We need the pivot between a small drone camera and its fixed bracket. Measure along the tilt axis from the camera's centre.

The camera's side wall is 0.9 mm thick with its outer face at 16.5 mm. It has a 7.1 mm square opening, split across the middle because the housing comes in two halves. The bracket offers a 25.2 mm drum whose rim is at 22.2 mm. Inside, the drum is open as far as 25.5 mm round a 10.8 mm boss, whose end plate from 23.6 to 24.6 mm has a 5.2 mm bore. Beyond it go a 5 x 1.5 mm O-ring, which must end up 1.2 mm thick however hard the screw is driven, an 8 mm washer and a 2.2 x 8 mm thread-forming screw. That friction, about 55 N mm, holds the angle.

The bracket has two stop ribs at 9.5 mm radius, each 60 degrees long with 120 degrees between them, reaching in to 22.2 mm. With the camera level, the lug's gap between them starts straight behind the axis and runs up over the top. Travel is 60 degrees, from level to looking down.

The split opening lets the hub be trapped as the camera closes, so I give it a 7 mm square neck and a 10 mm square flange behind the wall. The square carries the 55 N mm, and the groove between is 1.1 mm wide for the 0.9 mm wall.

Outside, a 27.6 mm ring reaches 23.2 mm and overlaps the bracket's drum by 1 mm. In its middle a 7 mm boss stops at the bracket's plate, and a 5 mm spigot goes through it to 25.8 mm. The washer seats on the spigot's end, exactly 1.2 mm beyond the plate, so the screw can't squeeze the O-ring further. The screw has 7.2 mm of plastic to grip.

A lug 60 degrees long fills half of the 120 degree gap between the stop ribs, which leaves 60 degrees of travel. It overlaps them by 3 mm, so it passes outside the bracket's boss and ends at 25.2 mm, 0.3 mm short of the bottom of the drum's open space. The part is ABS, injection moulded along the tilt axis, with two slides for the groove.

The model, in CadQuery:

```python
"""Tilt hub. x is the tilt axis, from the camera's centre; the bracket lies toward -x, so the brief's distances are negative here.
With the camera level, y points to its back and z up."""

import math
import cadquery as cq

DRAFT = 2
FINE_DRAFT = 0.6  # bosses, ribs and bores
BOX = 33
HUB_RING_D = 27.6
HUB_RING_X = -23.2
HUB_NECK, HUB_GROOVE, HUB_FLANGE, HUB_FLANGE_THICK, DRUM_WALL = 7, 1.1, 10, 1.3, 1
PIVOT_D = 5
PIVOT_BOSS_D = 7
PIVOT_X = -23.6
PIVOT_PILOT = 1.75
ORING_FITTED = 1.2
STOP_R, STOP_ANGLE, STOP_THICK, STOP_OVERLAP = 9.5, 60, 1.2, 3
HUB_SEAT = BOX / 2 + 0.1
SPIGOT_X = PIVOT_X - DRUM_WALL - ORING_FITTED


def tan(degrees):
    return math.tan(math.radians(degrees))


def cone(d, x0, x1, draft=FINE_DRAFT):
    """A round feature, d across at x0, that narrows toward x1 by its draft."""
    length = abs(x1 - x0)
    solid = cq.Solid.makeCone(
        d / 2, d / 2 - length * tan(draft), length, cq.Vector(x0, 0, 0), cq.Vector(x1 - x0, 0, 0)
    )
    return cq.Workplane(obj=solid)


def stop_sector(x0, x1):
    """A lug of the tilt stop, from x0 to x1 along the tilt axis; it runs from +y toward +z."""
    tip, root = STOP_THICK / 2, STOP_THICK / 2 + abs(x1 - x0) * tan(FINE_DRAFT)
    return (
        cq.Workplane("XY")
        .polyline([(x0, STOP_R - root), (x1, STOP_R - tip), (x1, STOP_R + tip), (x0, STOP_R + root)])
        .close()
        .revolve(STOP_ANGLE, (0, 0, 0), (1, 0, 0))
    )


base = -HUB_SEAT - DRUM_WALL
neck = cq.Workplane("YZ", origin=(-HUB_SEAT, 0, 0)).rect(HUB_NECK, HUB_NECK).extrude(HUB_GROOVE)
flange = (
    cq.Workplane("YZ", origin=(-HUB_SEAT + HUB_GROOVE, 0, 0))
    .placeSketch(cq.Sketch().rect(HUB_FLANGE, HUB_FLANGE).vertices().fillet(1))
    .extrude(HUB_FLANGE_THICK, taper=FINE_DRAFT)
)

result = (
    cone(HUB_RING_D, HUB_RING_X, -HUB_SEAT, -1)
    .cut(cone(HUB_RING_D - 2 * DRUM_WALL, HUB_RING_X, base, 1))
    .union(neck)  # keys into the camera
    .union(flange)
    .union(cone(PIVOT_BOSS_D, PIVOT_X, base, -FINE_DRAFT))
    .union(cone(PIVOT_D, PIVOT_X, SPIGOT_X))
    .cut(cone(HUB_NECK - 2.6, -HUB_SEAT + HUB_GROOVE + HUB_FLANGE_THICK, base - 1, DRAFT))
    .cut(cone(PIVOT_PILOT + 0.1, SPIGOT_X, base))
    .union(stop_sector(base, HUB_RING_X + 1 - STOP_OVERLAP))
)
```
